In a mower's castor fork one piece joins the upright swivel pin to the two fork legs, just above the wheel.

Take the pin's axis and the underside of the swivel bush as the datum, x rearward when trailing.
- Pin: 25 mm in diameter, fixed to this piece, rising from it. Its head, 29 mm across and 2 mm high, is welded to the underside.
- Legs: 6 mm plates with inner faces at y ±54. At this height they reach from x −62 to −10.
- Bolt: M8 in a 12 mm sleeve, across between the legs, 41 mm ahead of the axis and 8 mm above the datum.
- Wheel: 240 mm in diameter, centre 45 mm behind the axis and 136 mm below the datum.
- The piece lies against the bush and must clear the turning wheel.
- Loads: 1 kN upright on the wheel, or 1 kN sideways at its foot when it slides against a kerb.
- Mud and stones.
- Two on each machine, so 500 a year.

The wheel's top is only 16 mm below the bush, so the piece must be thin and strong. I use a flat plate of 10 mm S355, laser-cut, with the pin and both legs welded to it.

The side load decides. At the wheel's foot, 256 mm down, 1 kN gives 256 N m, half of it from each leg. Across the pin's hole 57.7 mm of plate is left, with a modulus of 962 mm³, so the stress is 133 MPa. That leaves a factor of 2.7 for knocks.

The pin's weld needs a higher head than the brief's. The plate's top must lie flat on the bush, so only the weld round the pin's head holds, and a 2 mm head allows a throat of 1.4 mm. That ring has a modulus of 925 mm³, and 256 N m puts 277 MPa on it, where about 250 is allowed. So I ask the pin's designer for a head 4 mm high, with the extra 2 mm downward, and weld it all round with a 4 mm fillet: that gives 138 MPa, and the head still clears the tyre by nearly 6 mm. Until the pin has that head, its weld falls short and no fork may be welded. The plate is the same for either head. The model shows only the plate, without the pin's head or its weld.

The plate is 108 mm wide and fits between the legs. It meets them from x −59 to −12, just inside their edges, so there is a ledge for the weld. On top, the weld leaves out 12 mm under the bolt's sleeve, which passes only 2 mm above the plate. Behind the pin it narrows and ends at x 24. There it clears the tyre by about 8 mm; carried on to the wheel's top it would clear by 6.

The hole is 25.3 mm, a slip fit that locates the pin for welding.

CAD program (FreeCAD, mm):

```python
"""Fork crown. z = 0 is the top of the swivel's sleeve, 62 mm above the brief's datum."""

import FreeCAD as App
import Part
from FreeCAD import Vector

SLEEVE_L = 60
BUSH_FLANGE = 2
KINGPIN_D = 25
FORK_GAP = 108
FORK_SPAN = (-62, -20)
CROWN_T = 10


def flip(point, side=-1):
    x, y = point
    return (x, side * y)


def both(half):
    """A right half outline, closed by its mirror image."""
    return [*half, *[flip(p) for p in reversed(half)]]


def slab(z, points, thick):
    corners = [Vector(x, y, z) for x, y in points]
    face = Part.Face(Part.makePolygon(corners + corners[:1]))
    return face.extrude(Vector(0, 0, thick))


CROWN_Z = -SLEEVE_L - BUSH_FLANGE


def make_fork_crown():
    nose = (24, 26)
    crown = slab(CROWN_Z - CROWN_T, both([(FORK_SPAN[0] + 3, FORK_GAP / 2), (FORK_SPAN[1] + 8, FORK_GAP / 2), nose]), CROWN_T)
    # the two upright edges at the nose
    corners = [
        e for e in crown.Edges
        if abs(e.CenterOfMass.x - nose[0]) < 0.01 and abs(abs(e.CenterOfMass.y) - nose[1]) < 0.01
    ]
    crown = crown.makeFillet(14, corners)
    # the pin's head is welded all round underneath; it must be 4 high, not the brief's 2
    return crown.cut(Part.makeCylinder((KINGPIN_D + 0.3) / 2, 2 * CROWN_T, Vector(0, 0, CROWN_Z - 1.5 * CROWN_T)))


result = make_fork_crown()
Part.show(result)
```
